This tray carries a drone's power board and battery connector above a 1 mm metal deck, and keeps them insulated from it. Origin: on the deck under the board's centre, X forward.

- Board: 120 × 92 × 1.6 mm, underside at Z = 9 mm, holes at (±55.5, ±41.5) and (0, ±24).
- Connector: 16 × 44 mm at X = -121, underside also at Z = 9, holding holes at (-121, ±30). It must slide 1.25 mm in every direction: its holding holes are 7 mm, round flanged spacers that stand on the tray, 4.5 mm across, 2.3 mm long under a 0.8 mm flange and bored 3.2 mm. The battery is pushed onto it with up to 100 N, and lifted off it at every change.
- Deck: 3.4 mm holes at (-90, ±26) and (66, ±26), reached from below.
- Room: X from -135 to 73, beyond which antenna cables cross the deck, Y within ±52; from X = -104 to -90 cable ties leave only ±33.

It flies, so grams count. Build rate is 100 a year, dry inside the shell.

PA12 insulates, and sintering gives twelve posts and a thin floor in one piece without a mould. The floor is 1.6 mm thick, 94 mm wide under the board and 64 mm wide toward the connector, where the cable ties stand. Three windows remove floor that carries nothing.

All posts are 7 mm across and 9 mm high. Ten have 2.3 mm pilots for 2.9 × 9.5 mm thread-forming screws. Through the 1.6 mm board a screw gets 7.9 mm of thread; from below, through the deck, 8.5 mm. Neither comes out at the far end.

The connector must slide, so it rests on two ribs of the same height, each 2 mm thick and 44 mm long. They take the battery's push straight down to the deck: 100 N on 176 mm² is 0.6 MPa. The connector covers their full thickness at both ends of its float along X.

The other two posts hold the connector, which pulls up on them when the battery is lifted off. They stand 27.5 mm from the edge of the nearest deck posts, and the floor between is two strips 12 mm wide beside the window. Alone, these would reach PA12's strength of about 48 MPa at 18 N, and a connector that takes 100 N to push on can hold much harder than that. So these two posts are bored 3.4 mm right through, and the deck's designer is asked for two more 3.4 mm holes, at (-121, ±30). An M3 × 20 screw from below and a locking nut hold each spacer: deck, post and spacer take 13.1 mm, the nut 4 mm, and the pull goes straight into the deck. The nut is drawn up lightly, because the spacer stands on a ring of PA12 only 0.55 mm wide, which takes about 330 N. Screw and spacer meet only the connector's plastic housing, so it stays insulated from the deck.

The part in FreeCAD (millimetres):

```python
"""Power tray."""

import FreeCAD as App
import Part
from FreeCAD import Vector

ARM_Z = 312
M3_CLEAR = 3.4
PILOT = 2.3
PLATE_GAP = 36
DECK_Z = ARM_Z - PLATE_GAP / 2
DOCK_X, DOCK_Z, DOCK_SIZE, DOCK_SCREWS = -121, 303, (16, 44), [(0, 30), (0, -30)]
POST_Z = 303
TRAY_T = 1.6
POWER_HOLES = [(x, y) for x in (-55.5, 55.5) for y in (-41.5, 41.5)] + [(0, 24), (0, -24)]
POWER_TRAY_SCREWS = [(x, y) for x in (-90, 66) for y in (26, -26)]


def shifted(spots, dx=0, dy=0):
    return [(x + dx, y + dy) for x, y in spots]


def posts(spots, d, z0, z1):
    """Upright bosses or holes."""
    return [Part.makeCylinder(d / 2, z1 - z0, Vector(x, y, z0)) for x, y in spots]


def block(xs, ys, zs, r=0):
    """A pad or pocket between limits, with upright corners of radius r."""
    xs, ys, zs = sorted(xs), sorted(ys), sorted(zs)
    box = Part.makeBox(xs[1] - xs[0], ys[1] - ys[0], zs[1] - zs[0], Vector(xs[0], ys[0], zs[0]))
    if not r:
        return box
    middle = (zs[0] + zs[1]) / 2
    return box.makeFillet(r, [e for e in box.Edges if abs(e.CenterOfMass.z - middle) < 0.01])


def about(width, middle=0):
    return middle - width / 2, middle + width / 2


def tray_posts(tray, spots, height=POST_Z - DECK_Z):
    tray = tray.multiFuse(posts(spots, 7, 0, height)).removeSplitter()
    return tray.cut(posts(spots, PILOT, 0, height))


tray = block((-61, 72), about(94), (0, TRAY_T), 5)
tray = tray.fuse(block((DOCK_X - 7, 0), about(64), (0, TRAY_T), 5)).removeSplitter()
for x in about(11, DOCK_X):  # the dock slides on these ribs
    tray = tray.fuse(block(about(2, x), about(DOCK_SIZE[1]), (0, DOCK_Z - DECK_Z)))
for xs, width in (((-110, -64), 40), ((-48, -7), 70), ((7, 48), 70)):
    tray = tray.cut(block(xs, about(width), (0, TRAY_T), 6))
tray = tray_posts(tray, POWER_HOLES + POWER_TRAY_SCREWS + shifted(DOCK_SCREWS, DOCK_X))
tray = tray.cut(posts(shifted(DOCK_SCREWS, DOCK_X), M3_CLEAR, 0, DOCK_Z - DECK_Z))  # the dock is bolted through to the deck, which takes its pull

result = tray.removeSplitter()
Part.show(result)
```
